A worm gear swings a prosthetic thumb, and this guard keeps fingers, fluff and the thumb's lead out of its teeth. Datum is the thumb's centre: Z up the swing axis, Y to the hand's back, X to the thumb side.

- Sector: teeth to 12.85 mm radius, Z ±2.5; below them a skirt of 10.3 mm radius. It turns 70°, and goes in from the front once the guard is on the bracket.
- Worm: 11 mm across, along X at Y 16.75.
- Thumb shell: turns outside, hollow to 14.4 mm radius.
- Thumb frame: reaches 8.1 mm either side of its centre line, which swings from 60° outward of straight ahead to 10° inward.
- Bracket: front face at Y 10.8, stepping back to Y 13.3 from X 4 to 7.5; 14.4 mm between its arms.
- Palm: a gap 14.7 mm high in its edge, beyond X 7.5 and forward of the back shell's rim at Y 23.3, is to be filled flush, outside a hollow of 17.8 mm radius.
- No load but touch.
- 200 a year.

The teeth's corners, at 12.85 mm radius and Z ±2.5, stand 13.1 mm from the thumb's centre. Between them and the thumb shell at 14.4 mm there is 1.3 mm for a wall and two gaps. I make the wall part of a sphere, 14.1 mm in radius and 0.8 mm thick. That leaves the corners only 0.2 mm, so turn the sector through its 70° on a loose 2.95 mm pin before the worm is fitted, which would lock it, and scrape the wall where it rubs. A sphere about the thumb's centre keeps its 0.3 mm gap however the thumb bends and swings.

Above and below the teeth, 0.8 mm lips reach inward with 0.25 mm of play. The lower one ends 0.25 mm outside the sector's skirt, so the moving skirt closes the channel from within. On the thumb side the lips stop where the thumb frame passes, and the channel's end stays open, because the sector's rim comes right up to it. The channel is 5.5 mm high, too low for a finger, but fluff can get in there: clear it at the yearly greasing. The other end has a 0.8 mm wall. The guard spans half a turn, so that the sector can go in from the front.

A thin flange, 14.2 mm high, lies on the bracket's front face and hooks round its step, which places the guard and gives area for glue. The same piece carries the panel for the gap in the palm's edge. The panel ends at Y 23.05, 0.25 mm short of the back shell's rim: with no gap there, it would hold the shell open if it sintered long. Sphere, lips, flange and panel in one part would need a costly mould, so it is sintered in PA12.

The model, in FreeCAD:

```python
"""Gear guard."""

import math

import FreeCAD as App
import Part
from FreeCAD import Vector

BLOCK_W = 8
BUSH_L = 4
BUSH_FLANGE_T = 0.75
SIDE = 0.1
PRINT_GAP = 0.25
SIDES = (1, -1)
FOOT_END = -44.4
THRUST_Z = -33.6
COLLAR_TOP = THRUST_Z + 1.2
THUMB_AT = Vector(21.5, -21.3, 70)
SWING_POSE = 45
SWING_RANGE = (-15, 55)
CROSS_H = 14
CHEEK_X = BLOCK_W / 2 + SIDE + BUSH_L
MODULE = 0.8
WHEEL_W = 5
WORM_D = 9.4
WORM_L = 8.8
WORM_Y, WORM_Z = 16.75, -23.2  # centre distance; the worm's middle along its own drive
RIM_R = 9.1
FAN_R = 10.3
GUARD_R, GUARD_T, GUARD_END = 14.1, 0.8, 188  # the guard that shuts in its teeth and the worm
ARM_GAP = CROSS_H / 2 + 2 * SIDE
BRACKET_Y, BRACKET_X, BRACKET_STEP, FAR_WALL = (10.8, 15.8), (-30.5, 7.5), (4, 13.3), WORM_L / 2 + SIDE + BUSH_FLANGE_T
CUFF_Z = 17
CUFF_TOP = 26
WRIST_X, WRIST_Y = 26, 24  # half axes
PARTING_Y = 2
PALM_ROWS = [
    (CUFF_Z, -WRIST_X, WRIST_X, -WRIST_Y, WRIST_Y, 2, 2),
    (CUFF_TOP, -WRIST_X, WRIST_X, -WRIST_Y, WRIST_Y, 2, 2),
    (36, -25.6, 25.6, -23, 23.5, 2, 3.4),
    (44, -26.9, 27.8, -23, 23, 2.1, 3.6),
    (54, -29.2, 31.5, -24, 22.5, 2.5, 3.8),
    (66, -32.8, 32.5, -24, 22, 2.6, 4.2),
    (80, -36.6, 34, -22, 21.5, 2.8, 4.6),
    (94, -38.7, 35.5, -19, 20.5, 3.1, 4.4),
    (106, -39.5, 36.5, -16.5, 18, 3.5, 4),
    (114, -38.5, 37.5, -15.5, 16.5, 3.8, 3.8),
    (122, -31, 38, -13.5, 15, 3.6, 3.8),
    (127, -19, 38, -9.5, 13.5, 3.2, 3.4),
    (131, -5, 37, -4, 11, 2.8, 3),
    (133.5, 7, 33, 0, 7, 2.4, 2.4),
]
CREASE_R = 17.8
CREASE_ROWS = [  # the hollow of the palm in which the thumb's root turns, from THUMB_AT
    (-CREASE_R, -CREASE_R, CREASE_R, -CREASE_R, CREASE_R, 2, 2),
    (8, -17, 19, -24, 16, 2, 2),
    (16, -14, 22, -28, 12, 2, 2.1),
    (26, -10, 27, -32, 8.7, 2, 2.1),
    (40, -4, 32, -36, 1, 2, 2.1),
]
Z_AXIS = Vector(0, 0, 1)


def polar(radius, degrees):
    return radius * math.cos(math.radians(degrees)), radius * math.sin(math.radians(degrees))


def box(x, y, z):
    """A block between pairs of coordinates; one number is a width about zero."""
    spans = [sorted(v) if isinstance(v, tuple) else (-v / 2, v / 2) for v in (x, y, z)]
    return Part.makeBox(*(b - a for a, b in spans), Vector(*(a for a, _ in spans)))


def rod(d, start, end):
    way = Vector(*end) - Vector(*start)
    return Part.makeCylinder(d / 2, way.Length, Vector(*start), way)


def prism(z0, z1, *corners):
    """A straight block between two levels, with sharp corners (x, y)."""
    points = [Vector(x, y, z0) for x, y in corners]
    return Part.Face(Part.makePolygon(points + points[:1])).extrude(Vector(0, 0, z1 - z0))


def section(z, x0, x1, y0, y1, front, back):
    """A closed outline at height z; a fullness of 2 is an ellipse, 4 nearly square."""
    points = []
    for step in range(24):
        c, s = polar(1, 240 + 15 * step)  # the seam stays clear of the panel
        n = back if s > 0 else front
        r = (abs(c) ** n + abs(s) ** n) ** (-1 / n)
        points.append(Vector((x0 + x1 + (x1 - x0) * r * c) / 2, (y0 + y1 + (y1 - y0) * r * s) / 2, z))
    curve = Part.BSplineCurve()
    curve.interpolate(Points=points, PeriodicFlag=True, Parameters=[float(i) for i in range(25)])
    return Part.Wire([curve.toShape()])


def dome(row, depth):
    """Rows that close an end over depth."""
    z, x0, x1, y0, y1, *fullness = row
    x, y = (x0 + x1) / 2, (y0 + y1) / 2
    turns = [polar(1, angle) for angle in range(6, 91, 14)]
    return [(z + depth * (1 - c), x + (x0 - x) * s, x + (x1 - x) * s, y + (y0 - y) * s, y + (y1 - y) * s, *fullness) for c, s in turns]


def even(rows, count):
    """Rows at even steps, on curves that pass through the given ones without overshoot."""
    steps = [math.hypot(b[0] - a[0], max(abs(v - u) for u, v in zip(a[1:5], b[1:5]))) for a, b in zip(rows, rows[1:])]
    rates = [[(v - u) / h for u, v in zip(a, b)] for a, b, h in zip(rows, rows[1:], steps)]
    slopes = [rates[0], *([2 * p * q / (p + q) if p * q > 0 else 0 for p, q in zip(a, b)] for a, b in zip(rates, rates[1:])), rates[-1]]
    out = []
    for i in range(count):
        s, k = i * sum(steps) / (count - 1), 0
        while k < len(steps) - 1 and s > steps[k]:
            s, k = s - steps[k], k + 1
        t, h = s / steps[k], steps[k]
        out.append([(1 + 2 * t) * (1 - t) ** 2 * a + t * (1 - t) ** 2 * h * p + t * t * (3 - 2 * t) * b + t * t * (t - 1) * h * q
                    for a, b, p, q in zip(rows[k], rows[k + 1], slopes[k], slopes[k + 1])])
    return out


def body(rows, count, start=0):
    """A smooth solid through rows; start is the depth of a domed end."""
    if start:
        rows = dome(rows[0], start) + rows[1:]
    return Part.makeLoft([section(*r) for r in even(rows, count)], True, False, False, 8)


WORM_CREST = WORM_D + 2 * MODULE
BRACKET_BOSS = (FOOT_END - WORM_Z, COLLAR_TOP - WORM_Z)


def beside_frame(z0, z1):
    """The room that the thumb's frame never enters, between two levels about its root."""
    side, ends = CHEEK_X + PRINT_GAP, [SWING_POSE - 90 - swing for swing in SWING_RANGE]
    right, left = ([tuple(App.Rotation(Z_AXIS, end).multVec(Vector(out, way * side, 0)))[:2] for out in (20, -0.5)]
                   for way, end in zip(SIDES, ends))
    return prism(z0, z1, (-0.4, 0.8), *right[::-1], (25, 30), (-25, 30), *left)


def ball(radius):
    return Part.makeSphere(radius).rotated(Vector(), Z_AXIS, -90)


def at_end(shape):
    """A shape turned to the guard's end."""
    return shape.rotated(Vector(), Z_AXIS, GUARD_END)


(step_x, step_y), front, right = BRACKET_STEP, BRACKET_Y[0], BRACKET_X[1] + PRINT_GAP
inside, height = WHEEL_W / 2 + PRINT_GAP, 2 * (ARM_GAP - SIDE)

# fills the gap in the palm's edge, just short of the back shell's rim
panel = body(PALM_ROWS, 28).translated(Vector(0, 0, 0) - THUMB_AT)
panel = panel.common(box((right, 20), (0, PARTING_Y - PRINT_GAP - THUMB_AT.y), height))
panel = panel.cut(body(CREASE_ROWS, 18, start=CREASE_R))

guard = ball(GUARD_R).common(beside_frame(-inside - GUARD_T, inside + GUARD_T))
guard = guard.cut(at_end(box(40, (0, 20), 20)))

# flange over the worm's window
flange = prism(-height / 2, height / 2,
               (BRACKET_BOSS[1] - 2, front - GUARD_T), (right, front - GUARD_T), (right + 1.5, step_y), (right + 1.5, WORM_Y),
               (right, WORM_Y), (right, step_y), (BRACKET_BOSS[1] - 2, step_y))
guard = guard.fuse(flange)
guard = guard.cut(box((-20, step_x + SIDE), (front, 20), 20))
guard = guard.cut(box((0, right), (step_y, 20), 20))
guard = guard.cut(rod(WORM_CREST + 2 * PRINT_GAP, (0, WORM_Y, 0), (FAR_WALL + SIDE, WORM_Y, 0)))

channel = at_end(box(40, (-20, -GUARD_T), 2 * inside)).fuse(box((0, 20), 40, 2 * inside)).removeSplitter()
channel = ball(GUARD_R - GUARD_T).common(channel)
for tool in (
    channel,
    rod(2 * (FAN_R + PRINT_GAP), (0, 0, -10), (0, 0, 0)),
    rod(2 * (FAN_R + 0.7), (0, 0, -inside), (0, 0, inside)),
    rod(2 * (RIM_R + SIDE), (0, 0, 0), (0, 0, 10)),
    box(6.6, (0, 12), (-10, 0)),
):
    guard = guard.cut(tool)

result = guard.fuse(panel).removeSplitter()
Part.show(result)
```
